- The stationary half of a screw clamp for laboratory glass of 3 to 80 mm. Datum: the hinge axis; x runs towards the glass along the line where the jaws shut, y away from the other jaw, z along the hinge.
- Stem: 8 mm steel, its 15 mm knurled end entering at (-10, 14), 10 degrees off x and sloping towards the shut line.
- Other jaw: a tongue 6 mm thick on a 4 mm pin at the datum. It opens 65 degrees, and its heel then needs a flat stop at y = 5.4.
- Nut: a ball nose of 4.5 mm radius, centred at (28, 19.5), free to rock. Its 5 mm bolt leans from 0 to 29 degrees, inner end towards the hinge.
- Spring, 8 mm outside, round the bolt: its end rests 11.5 mm from the ball's centre.
- A 1.5 mm lining on the gripping face, shutting at y = 0 from x = 72. The other jaw's fingers, 5.5 mm wide, pass at z = -10.75 and 3.6.
- Bolt pull up to 1,000 N. 20,000 a year.

Fork, ball seat, hollow arm and fingers in one piece call for die casting, and zinc casts them thin and strong. Only the pin and stem holes are machined.

With 1,000 N at x = 28 and the glass near x = 88, the arm carries 1,000 × 28 / 88 × 60 = 19 N·m at the bolt. The slot and seat weaken it just there, so the arm is deepest there, out to y = 20.5. That gives about 150 MPa against some 220 yield. Towards the palm it tapers and is hollowed.

The fork is 6.6 mm wide in a 12 mm arm, with a flat floor at 5.4 mm for the heel. The ball sits in a 4.55 mm radius half-sphere with a 30 degree flare. Opposite, the spring rests on a rounded seat in an 8.5 mm wide well, which keeps it centred over the bolt's slot.

The stem's hole is 7.9 mm, tight on the knurl, and 16 mm deep. The palm is 27 mm tall and bends into a vee with two fingers, placed between the other jaw's.

CAD program (FreeCAD, mm):

```python
"""Fixed jaw."""

from math import atan2, copysign, cos, degrees, radians, sin, tan
import FreeCAD as App
import Part
from FreeCAD import Vector

KNURL_HOLE = 7.9
KNURL_DEPTH = 16
ARM_H = 12
JAW_DRAFT = 1
LUG_R = 7
STEM_AT, STEM_ANGLE = (-10, 14), 10
BOLT_X = 28
EYE_Y = 13
BALL_Y, BALL_R, BALL_PLAY, SEAT_R = 19.5, 4.5, 0.05, 11.5  # the wing nut rocks in a ball seat, the spring on a round back
WELL_W, WELL_END, WELL_DEPTH = 8.5, 5, 2  # that back lies in a well, whose cheeks keep the end coil on both sides of the bolt's slot
SEAT_FLARE, SLOT_BACK = 30, 3.7  # past full opening the ball rides out over the flare, and the bolt gives way in its slot
NOTCH_L, NOTCH_R = 6.5, 3  # room for the spring as the bolt leans
ARM_INSIDE = [(46, 3.5), (80, 1.6)]
ARM_BACK, EDGE_R, HEAD_W = 20.5, 0.8, 12
ARM_OUTSIDE = [(80, 5), (70, 7.5), (35, ARM_BACK)]
LUG_OUTSIDE = [(-4, -3), (4, -4.6)]
CHANNEL = [(36, 0), (39.5, 16), (65, 6.5), (65.5, 0)]  # hollow of each arm
PALM_X, PALM_H, FINGER_X, FINGER_W, HAND_DRAFT, PAD_T = 72, 27, 87.5, 5.5, 2, 1.5
PALM_FLANK, FINGER_FLANK = 20, 28  # palm and fingers meet in a vee, which sets tubes and necks upright
GRIP = [(10, PALM_FLANK, 3), (1.6, -PALM_FLANK - FINGER_FLANK, 3), (10, -27, 30)]  # the cork's face from heel to tip: a flat, then a turn and its radius
HAND_BACK = [(71.5, 5), (90, 5), (110, -11)]
FINGER_Z = [(PALM_H - FINGER_W) / 2, -(PALM_H - FINGER_W) / 6]  # staggered and tapered: the two jaws interleave
FORK_W = 6.6
CLEVIS_FLOOR = 5.4
JAW_MAX = 65
HEAD_POCKET = [(8.2, 0), (12, 17.5), (15.5, 17.5), (15.5, 0)]
PIN_TIGHT = 3.98
SLOT_W = 5.6
REACH = 50  # beyond the part on every side but the fingertips'


def slope(angle):
    return tan(radians(angle))


def polar(radius, angle):
    return Vector(radius * cos(radians(angle)), radius * sin(radians(angle)), 0)


def bolt_line(opening):
    """From the bolt's eye to the ball seat on the fixed jaw."""
    eye = App.Rotation(Vector(0, 0, 1), -opening).multVec(Vector(BOLT_X, -EYE_Y, 0))
    return Vector(BOLT_X, BALL_Y, 0) - eye


def bolt_swing(opening):
    """The bolt's angle in the fixed jaw."""
    return degrees(atan2(bolt_line(opening).x, bolt_line(opening).y))


def column(wire):
    """An outline made a tall column, to be cut to a slab."""
    face = Part.Face(wire)
    face.translate(Vector(0, 0, -REACH))
    return face.extrude(Vector(0, 0, 2 * REACH))


def polygon_column(points):
    corners = [Vector(*point) for point in points]
    return column(Part.makePolygon(corners + corners[:1]))


def uprights(solid, corner):
    """The upright edges of a column, those nearest to the corner first."""
    edges = [e for e in solid.Edges if abs(e.CenterOfMass.z) < 0.001]
    return sorted(edges, key=lambda e: (e.CenterOfMass - corner).Length)


def slab(outline, height, y=0, draft=JAW_DRAFT):
    """A column cut to a slab: height thick at y, with draft on both flanks."""
    low = height / 2 + slope(draft) * (-REACH - y)
    high = height / 2 + slope(draft) * (REACH - y)
    section = [
        Vector(-REACH, -REACH, -low),
        Vector(-REACH, REACH, -high),
        Vector(-REACH, REACH, high),
        Vector(-REACH, -REACH, low),
    ]
    wedge = Part.Face(Part.makePolygon(section + section[:1])).extrude(Vector(4 * REACH, 0, 0))
    return outline.common(wedge).Solids[0]


def pocket(points, width, y=0):
    """A recess that opens toward the other jaw."""
    room = slab(polygon_column(points), width, y, -JAW_DRAFT)
    return room.makeFillet(0.5, room.Edges)


def grip_line(depth):
    """From heel to tip, at this depth behind the cork's face."""
    at, heading = Vector(PALM_X, depth, 0), 0
    edges = []
    for flat, turn, radius in GRIP:
        start = at + polar(flat, heading)
        edges.append(Part.makeLine(at, start))
        r, side = radius - copysign(depth, turn), copysign(90, turn)
        centre = start + polar(r, heading + side)
        middle = centre + polar(r, heading - side + turn / 2)
        at = centre + polar(r, heading - side + turn)
        edges.append(Part.Arc(start, middle, at).toShape())
        heading += turn
    return edges


def hand(front, back):
    """The palm and its two tapered fingers, between two lines."""
    heel = Part.makeLine(back.Vertexes[0].Point, front[0].Vertexes[0].Point)
    tip = Part.makeLine(front[-1].Vertexes[-1].Point, back.Vertexes[-1].Point)
    plan = column(Part.Wire([*front, tip, back, heel]))
    beyond = Part.makeBox(2 * REACH, 4 * REACH, 2 * REACH, Vector(0, -2 * REACH, -REACH))
    beyond.rotate(Vector(0, 0, 0), Vector(0, 0, 1), -FINGER_FLANK)
    beyond.translate(Vector(FINGER_X, 0, 0))
    palm = slab(plan, PALM_H, draft=HAND_DRAFT).cut(beyond)
    finger = slab(plan, FINGER_W, draft=HAND_DRAFT)
    return palm.multiFuse([finger.translated(Vector(0, 0, z)) for z in FINGER_Z]).removeSplitter()


STEM_SEAT = App.Placement(
    Vector(*STEM_AT, 0),
    App.Rotation(Vector(0, 0, 1), -STEM_ANGLE) * App.Rotation(Vector(0, 1, 0), -90),
)


def seat_corners(seat_y, seat_r, lean, room):
    """Notch, knee and end of a round seat on which the spring leans toward the pivot, with room on each side of the bolt."""
    run = seat_r * slope(lean / 2)
    knee = Vector(BOLT_X - run, seat_y - seat_r, 0)
    return knee + polar(run + room, 180 - lean), knee, Vector(BOLT_X + room, knee.y, 0)


def arm_outline(rear, seat_y, seat_r, lean, rounds):
    """An arm seen from above: its own rear end, the spring's seat, and rounds at the pivot."""
    notch, knee, end = seat_corners(seat_y, seat_r, lean, NOTCH_L)
    plan = polygon_column([notch, knee, end, *ARM_INSIDE, *ARM_OUTSIDE, *rear])
    for centre, radius in rounds:
        plan = plan.fuse(Part.makeCylinder(radius, 2 * REACH, Vector(*centre, -REACH)))
    plan = plan.removeSplitter().Solids[0]
    # the two nearest to the notch are the notch itself and the knee
    plan = plan.makeFillet(1.2, uprights(plan, notch)[2:])
    for corner, radius in ((notch, NOTCH_R), (knee, seat_r)):
        plan = plan.makeFillet(radius, uprights(plan, corner)[:1])
    return plan


def rounded_slab(outline, height, y=0):
    part = slab(outline, height, y)
    flanks = sorted(part.Faces, key=lambda f: f.CenterOfMass.z)
    return part.makeFillet(EDGE_R, flanks[0].Edges + flanks[-1].Edges)


def arm(plan, y):
    """An arm, ARM_H thick at y, with rounded edges and the hand at its end."""
    back = Part.Arc(*[Vector(*point) for point in HAND_BACK]).toShape()
    return rounded_slab(plan, ARM_H, y).fuse(hand(grip_line(PAD_T), back)).removeSplitter()


def ball_seat():
    r, mouth = BALL_R + BALL_PLAY, 2 * (ARM_BACK - BALL_Y)
    inward = Vector(0, -1, 0)
    ball = Part.makeSphere(r, Vector(BOLT_X, BALL_Y, 0), inward, 0, 90, 360)
    flare = Part.makeCone(r + mouth * slope(SEAT_FLARE), r, mouth, Vector(BOLT_X, BALL_Y + mouth, 0), inward)
    return ball.fuse(flare)


def spring_well():
    lean = bolt_swing(JAW_MAX)
    notch, knee, end = seat_corners(BALL_Y, SEAT_R, lean, WELL_END)
    plan = polygon_column([(notch.x - notch.y * slope(lean), 0), (end.x + end.y * slope(HAND_DRAFT), 0), end, knee, notch])
    plan = plan.makeFillet(SEAT_R, uprights(plan, knee)[:1])
    return slab(plan, WELL_W, knee.y, -JAW_DRAFT)


def fixed_outline():
    back = [STEM_SEAT.multVec(Vector(0, side * HEAD_W / 2, 0)) for side in (1, -1)]
    return arm_outline([*back, *LUG_OUTSIDE], BALL_Y, SEAT_R + WELL_DEPTH, bolt_swing(JAW_MAX), [((0, 0), LUG_R)])


def fixed_casting():
    jaw = arm(fixed_outline(), 0)
    clevis = [(-2 * LUG_R, -2 * LUG_R), (2 * LUG_R, -2 * LUG_R), (2 * LUG_R, CLEVIS_FLOOR), (-2 * LUG_R, CLEVIS_FLOOR)]
    for points in (clevis, HEAD_POCKET, CHANNEL):
        jaw = jaw.cut(pocket(points, FORK_W))
    swung = BOLT_X - SLOT_BACK - BALL_Y * slope(bolt_swing(JAW_MAX))
    bolt_slot = [(swung, 0), (BOLT_X - SLOT_BACK, BALL_Y), (BOLT_X + SLOT_W / 2, BALL_Y), (BOLT_X + SLOT_W / 2 + 0.4, 0)]
    jaw = jaw.cut(pocket(bolt_slot, SLOT_W, BALL_Y - BALL_R))
    return jaw.cut(ball_seat()).cut(spring_well()).removeSplitter()


pin_hole = Part.makeCylinder(PIN_TIGHT / 2, 2 * REACH, Vector(0, 0, -REACH))
stem_hole = Part.makeCylinder(KNURL_HOLE / 2, KNURL_DEPTH, Vector(0, 0, -KNURL_DEPTH))
stem_hole = stem_hole.transformed(STEM_SEAT.toMatrix())

result = fixed_casting().cut(pin_hole).cut(stem_hole).removeSplitter()
Part.show(result)
```
